At each end of a row of AA cells, a contact carries the current to a circuit board beside the row. The same piece serves both ends: 60,000 a year. Heights are in mm from the board's top, distances back from the contact face.

- The cell axis is at height 3.0. Cells press with 4 to 10 N.
- At the plus end a plastic wall stands from 0.8 to 3.0 back and rises to height 7.9. It may back the contact. Guards on both sides leave 7.8 of width.
- At the minus end a coil spring 6.5 across is soldered to the face, and the board's edge lies 0.5 back.
- The board is 1.6 thick, with two 1.5 mm holes, 5.0 apart, 5.25 back.
- The case floor is at -4.6, but raised to -2.3 from 0 to 3.0 back at the plus end; its roof is at 19.9.
- Must solder well and keep a clean surface against cells.

The wall stands between cell and board, so the contact has to climb over it. I fold a hairpin from 0.5 mm brass strip, 7 mm wide: up from the board, across at 9.4 mm height, and down in front of the wall as a leaf. The underside of its bridge clears the wall by 1 mm.

The leaf reaches 2.1 mm below the board's top, so it covers the cell's pip fully, and at the minus end it can lean on the board's edge. At the plus end it springs back 0.3 mm and then meets the wall.

Two legs, 1.2 mm wide, pass through the board and stand out 1.6 mm for solder; the shoulders between them sit on its surface. If the wall took nothing, 10 N would bend the legs with 10 x 3.0 / 0.1 = 300 MPa, so the wall's backing is welcome. The minus end has no wall, and the board's edge lies too low to take any bending off the legs, so there they bear the full 300 MPa. The strip must therefore be half-hard brass C260, which yields at about 360 MPa; soft brass would give way.

Stamping suits the number. Tumbling takes off the burrs, and nickel plating keeps the surface clean.

The part in FreeCAD (millimetres):

```python
"""Battery contact. z = 0 lies 8.6 below the board's top; y runs back from the contact face."""

import FreeCAD as App
import Part
from FreeCAD import Vector

BOARD_Z, BOARD_T, PIN_L = 7, 1.6, 3.2
BOARD_TOP = BOARD_Z + BOARD_T
CONTACT_T, CONTACT_W, CONTACT_Z, CONTACT_SPAN, CONTACT_LEG = 0.5, 7, (6.5, 18), 5.5, 1.2
PINS = [(x, CONTACT_SPAN - CONTACT_T / 2) for x in (-2.5, 2.5)]


def round_top(box, radius):
    """Fillet the two top edges that run along x."""
    top = box.BoundBox.ZMax
    edges = [e for e in box.Edges if e.BoundBox.ZMin > top - 0.01 and e.BoundBox.YLength < 0.01]
    return box.makeFillet(radius, edges)


# Sheet folded over the top, rounded inside and out
inside = round_top(
    Part.makeBox(
        CONTACT_W, CONTACT_SPAN - 2 * CONTACT_T, CONTACT_Z[1] - CONTACT_T,
        Vector(-CONTACT_W / 2, CONTACT_T, 0),
    ),
    CONTACT_T,
)
contact = round_top(
    Part.makeBox(
        CONTACT_W, CONTACT_SPAN, CONTACT_Z[1] - CONTACT_Z[0],
        Vector(-CONTACT_W / 2, 0, CONTACT_Z[0]),
    ),
    2 * CONTACT_T,
).cut(inside)

# The far side stops at the board, and two legs go on through it
below = Part.makeBox(
    CONTACT_W, CONTACT_SPAN, BOARD_TOP, Vector(-CONTACT_W / 2, CONTACT_SPAN / 2, 0)
)
legs = [
    Part.makeBox(
        CONTACT_LEG, CONTACT_T, PIN_L,
        Vector(x - CONTACT_LEG / 2, y - CONTACT_T / 2, BOARD_TOP - PIN_L),
    )
    for x, y in PINS
]

result = contact.cut(below).multiFuse(legs).removeSplitter()
Part.show(result)
```
